A band of light runs round the neck of a home robot, under its top disc. Design the ring that lets the light of the LEDs out and props the disc when someone leans on it with 150 N. Take heights from the ledge it stands on, which ends at 125.7 mm radius in front and behind, for 24 degrees to either side of the middle, and at 132.9 along the sides. A rib 2 mm high inside it reaches out to 119.7, and the outlet grille's fins, also 2 mm high, begin at 130.5. In front and behind, six of them each run on under the ring to the ledge, 0.3 below its top, at 7.5, 19.5 and 22.5 degrees to either side of the middle. The fins between these begin only at 140. The LED boards end at radius 116 and lie between 6 and 7.6. The disc comes down on the ring with a rim from radius 128 to 129.8 at height 14, and is open inside that rim. The disc is 170 mm in radius, and its underside lies 22 above the rim's foot. Four screws at radius 28 draw it down onto stand-offs that end at height 36. Indoor use; 30,000 a year.

The ring has to pass light and carry load, so I use light-diffusing polycarbonate, which is tougher than acrylic under a clamped disc. Moulding gives the whole circle in one piece, with no joint to show as a dark line.

The section is an L. An upright wall about 4 mm thick, 130 mm in outer radius, stands 14.5 mm high and carries the disc's rim. Spread evenly, 150 N is only 0.1 MPa there. A lean on the disc's edge is harder: with the disc held fast at its screws, one spot of the ring bears up to 150 x (1 + 1.5 x 41 / 101) = 241 N. In front and behind, the wall stands wholly past the ledge. As a free beam of 4 x 14.5 mm across that gap of 105 mm it would bend at 241 x 105 / 4 / 140 = 45 MPa, and polycarbonate yields at about 60. The ring runs on past the gap and the fins under it help, so the true stress is lower, and it holds. A foot 2.6 mm thick runs in to radius 121 and rests on the ledge, where the fins keep it central to within 0.8 mm.

Above the shoulder a thin lip, 1.2 mm wide and 2.5 high, stands inside the disc's rim. It covers the joint, so no bare LED light leaks through. The disc's rim keeps the ring in place, which needs no screws. The stand-offs stop the disc at 36 mm, and with a wall of 14 mm ring and rim would add up to just 14 + 22 = 36, so a few tenths of moulding tolerance could leave the ring loose to rattle. The shoulder therefore stands 0.5 mm higher, which the disc takes up by bending, and so it clamps the ring. Spread round the whole ring, the force of this is small beside a lean's 241 N on one spot. The gate goes under the wall at the very front, where it overhangs the ledge between two fins and can't be seen. The melt then meets at the very back, where a faint weld line may show. It is also a weak spot, in the middle of the gap behind. The free beam would sag 2.1 mm at the fins on either side of it, but they catch the wall after 0.3, at 45 x 0.3 / 2.1 = 6 MPa. Across the 34 mm between them it then bends at no more than 241 x 34 / 4 / 140 = 15 MPa. That makes 21 MPa, which the weld line bears even at half of polycarbonate's strength.

The part in CadQuery (millimetres):

```python
"""Light ring. Heights count from the floor; the ledge lies at 460."""

import cadquery as cq

LIGHT_R, LIGHT_Z, LIGHT_TOP = 130, 460, 474.5  # the shoulder stands 0.5 proud, so that the disc clamps the ring

light = (
    cq.Workplane("YZ")
    .polyline([
        (121, LIGHT_Z),
        (LIGHT_R - 0.3, LIGHT_Z),
        (LIGHT_R, LIGHT_TOP),
        (127.2, LIGHT_TOP),
        (127.1, LIGHT_TOP + 2.5),
        (126, LIGHT_TOP + 2.5),
        (125.8, LIGHT_Z + 2.6),
        (121, LIGHT_Z + 2.6),
    ])
    .close()
    .revolve(360, (0, 0), (0, 1))
)
light = light.edges("%CIRCLE").filter(lambda e: abs(e.radius() - (LIGHT_R - 0.3)) < 0.01).fillet(0.8)
light = light.edges("%CIRCLE").filter(lambda e: abs(e.radius() - 125.8) < 0.01).fillet(1)

result = light
```
